The headband bridges a gap in a toy robot's crown and lets the power slider through. Datum O lies on the shells' seam, 24.5 mm below the crown; x across, y backward, z up. The gap is 9.2 wide in y and free outside radius 22.3 about O. Ear cups border it: face centres at (±21.5, 0, 12.65), axes 19 degrees above level, radius 7.8 at the face, widening inward at 23 degrees. The slider sits 15.3 degrees left of vertical at y -1.3. Its knob is 2.1 x 3.0, travels 2.2 along the band in a straight line and ends at radius 27; the plate below it, 7.6 long, reaches radius 23.35 at mid-travel. The switch must stop the slider.

The back shell slides in last, moving forward. It brings a 4.0 spigot at (6.3, 0, 20.0), between faces at y ±0.85, and a rail, from y 0.5 backward, whose end lies 5.3 left of the slider's middle, 20.8 to 21.9 from O. Fingernails will pry at the band. 300,000 a year.

Prying is the main load, so both halves of the band must be held, and only the closing back shell can do that. On the right, a lug 1.5 thick with a 4.1 hole takes the spigot. The left end lies some 20 away from it and could be lifted. A hook there, 2.8 wide, reaches about 0.95 under the rail. Its mouth has a lead-in at the back, where the rail enters.

The band is an arc of 25.3 outer radius, 1.6 thick and 9.0 wide. Its inside, at 23.7, clears the slider's plate by 0.35 at mid-travel. The plate slides straight, so at either end of its travel its leading corner reaches radius 23.55 and clears the band by 0.15. The knob still stands 1.7 above the band for a finger. The slot is 5.1 x 3.3: knob, travel and 0.4 spare at each end, so the switch reaches its own stops first.

The ends are cut to the cups' cones and finish in a blunt land. Injection-moulded ABS gives lug, hook and arc in one piece; side cores form the lug's hole and the hook's mouth.

The model, in build123d:

```python
"""Headband. Datum O lies at (0, 0, BAND_Z), so z here is 59.7 more than in the brief."""

import math
from build123d import *

THIN = 1.1  # hidden mouldings
RIB = 1.0
DRAFT = 0.75  # degrees
PLAY = 0.05  # between mouldings that are fitted together
SLIP = 0.1
LEAD = 0.25  # the mouth's cut starts this far in front of the hook
SIDES = (1, -1)
EAR_AT, EAR_TILT = (21.5, 72.35), 19.0  # middle of the cup's face; degrees above level
CUP_R = 7.8
CUP_DEEP = 5.2
CUP_FLARE = 23.0
BAND_R, BAND_Z, BAND_T, BAND_HALF, BAND_SPAN, BAND_END = 25.3, 59.7, 1.6, 4.5, 41.0, 4.2
LUG_AT, LUG_D, LUG_T, SPIGOT_D = (6.3, 79.7), 6.1, 1.6, 4.0  # the crown screw closes the head through a spigot in the headband's lug
SLIDER_TILT = 15.3
SLIDER_Y = -1.3
KNOB = (2.1, 3.0)
SLIDER_PLATE = (7.6, 5.4)
SLIDER_PLATE_R = 23.35
SLIDER_TRAVEL = 2.2
SLIDER_SPARE = 0.4  # at each end of the slot, so that the switch always goes home
RAIL_TOP = math.sqrt((SLIDER_PLATE_R - RIB) ** 2 - (SLIDER_PLATE[0] / 2) ** 2) - SLIP  # the slider's rails, from the headband's centre
RAIL_REACH = SLIDER_PLATE[0] / 2 + SLIDER_TRAVEL / 2 + SLIDER_SPARE
HOOK_Y, HOOK_TOE, HOOK_PLAY, HOOK_LEAD = (1.6, 4.4), 1.2, (0.25, 0.15), 0.3
CUT, KEEP = Mode.SUBTRACT, Mode.INTERSECT
FAR = 40.0  # clear of the skin


def lean(length, angle=DRAFT):
    return abs(length) * math.tan(math.radians(angle))


def polar(r, angle):
    return r * math.cos(math.radians(angle)), r * math.sin(math.radians(angle))


def rod(start, end, d, draft=0.0):
    """A round boss or hole, d across at its start, that grows by the draft angle."""
    way = Vector(end) - Vector(start)
    base = Plane(origin=start, z_dir=way)
    return Solid.make_cone(d / 2, d / 2 + lean(way.length, draft), way.length, base) if draft else Solid.make_cylinder(d / 2, way.length, base)


def post(at, y0, y1, d, draft=DRAFT):
    return rod((at[0], y0, at[1]), (at[0], y1, at[1]), d, draft)


def flared(plane, xs, ys, length, draft=DRAFT):
    """A rectangle on the plane, drawn out along its normal and growing by the draft angle."""
    (x0, x1), (y0, y1) = sorted(xs), sorted(ys)
    ends = [Wire.make_polygon([plane.from_local_coords((x, y, z)) for x, y in ((x0 - g, y0 - g), (x1 + g, y0 - g), (x1 + g, y1 + g), (x0 - g, y1 + g))])
            for z, g in ((0, 0), (length, lean(length, draft)))]
    return Solid.make_loft(ends, ruled=True)


def ear_plane(side):
    """On the cup's face: z points out of the ear, y backward."""
    c, s = polar(1, EAR_TILT)
    return Plane(origin=(side * EAR_AT[0], 0, EAR_AT[1]), x_dir=(s, 0, -side * c), z_dir=(side * c, 0, s))


def slider_plane():
    """At the headband's centre: z points out through the slot, x along the slider's travel."""
    c, s = polar(1, SLIDER_TILT)
    return Plane(origin=(0, 0, BAND_Z), x_dir=(c, 0, s), z_dir=(-s, 0, c))


def ear_seat(side, grow=PLAY, deep=CUP_DEEP + PLAY):
    place = ear_plane(side)
    return rod(place.from_local_coords((0, 0, 2)), place.from_local_coords((0, 0, -deep)), 2 * (CUP_R - lean(2, CUP_FLARE) + grow), CUP_FLARE)


def hook_plane():
    """At the inner corner of the headband's hook: x runs along its toe, z up its stem."""
    crown = slider_plane()
    return Plane(origin=crown.from_local_coords((-RAIL_REACH - HOOK_PLAY[0], 0, RAIL_TOP - THIN - HOOK_PLAY[1])), x_dir=crown.x_dir, z_dir=crown.z_dir)


def hook_mouth():
    """The room for the rail in the headband's hook, with a lead-in at the back."""
    (front, back), far = HOOK_Y, BAND_R - RAIL_TOP
    rows = [(front - LEAD, 0), (back - HOOK_LEAD, lean(back - front, 0.5)), (back, HOOK_LEAD), (FAR / 2, HOOK_LEAD + lean(FAR / 2))]
    return Solid.make_loft([Wire.make_polygon([hook_plane().from_local_coords((x, y, z)) for x, z in ((-wider, -wider), (far, -wider), (far, far), (-wider, far))])
                            for y, wider in rows], ruled=True)


inner = BAND_R - BAND_T
c, s = polar(1, 90 - BAND_SPAN)
with BuildPart() as hook:
    add(flared(hook_plane().offset(-THIN), (-THIN, FAR / 4), HOOK_Y, FAR / 4, 0))
    toe = hook_plane().from_local_coords((HOOK_TOE, 0, 0))
    add(flared(Plane.XY.offset(BAND_Z + inner), (-FAR, toe.X), HOOK_Y, -FAR / 4, -DRAFT), mode=KEEP)
    add(post((0, BAND_Z), -FAR, FAR, 2 * inner + BAND_T, 0), mode=KEEP)
    add(hook_mouth(), mode=CUT)
with BuildPart() as band:
    with BuildSketch(Plane(origin=(0, 0, BAND_Z), x_dir=(c, 0, s), z_dir=(-s, 0, c))) as section:
        with BuildLine():
            Polyline((BAND_R - 0.4, BAND_HALF), (inner, BAND_HALF), (inner, -BAND_HALF), (BAND_R - 0.4, -BAND_HALF))
            ThreePointArc((BAND_R - 0.4, -BAND_HALF), (BAND_R, 0), (BAND_R - 0.4, BAND_HALF))
        make_face()
        fillet(section.vertices().group_by(Axis.X)[-1], 0.5)
    revolve(axis=Axis((0, 0, BAND_Z), (0, -1, 0)), revolution_arc=2 * BAND_SPAN)
    for side in SIDES:
        add(ear_seat(side, 0.02, CUP_DEEP + 3), mode=CUT)
        split(bisect_by=ear_plane(side).offset(-BAND_END), keep=Keep.BOTTOM)  # a land in place of a feather edge
    foot = Plane(origin=(LUG_AT[0], 0, LUG_AT[1] - LUG_D / 2))  # lug for the crown screw's spigot
    add(flared(foot, (-LUG_D / 2, LUG_D / 2), (PLAY - LUG_T / 2, LUG_T / 2 - PLAY), FAR / 4) & post((0, BAND_Z), -FAR, FAR, 2 * inner + BAND_T, 0))
    add(post(LUG_AT, -LUG_T, LUG_T, SPIGOT_D + SLIP, 0), mode=CUT)
    add(hook.part)
    with BuildSketch(slider_plane().offset(BAND_R - BAND_T / 2)):
        with Locations((0, SLIDER_Y)):
            Rectangle(KNOB[0] + SLIDER_TRAVEL + 2 * SLIDER_SPARE, KNOB[1] + 0.3)
    extrude(amount=BAND_T, both=True, mode=CUT)

result = band.part
```
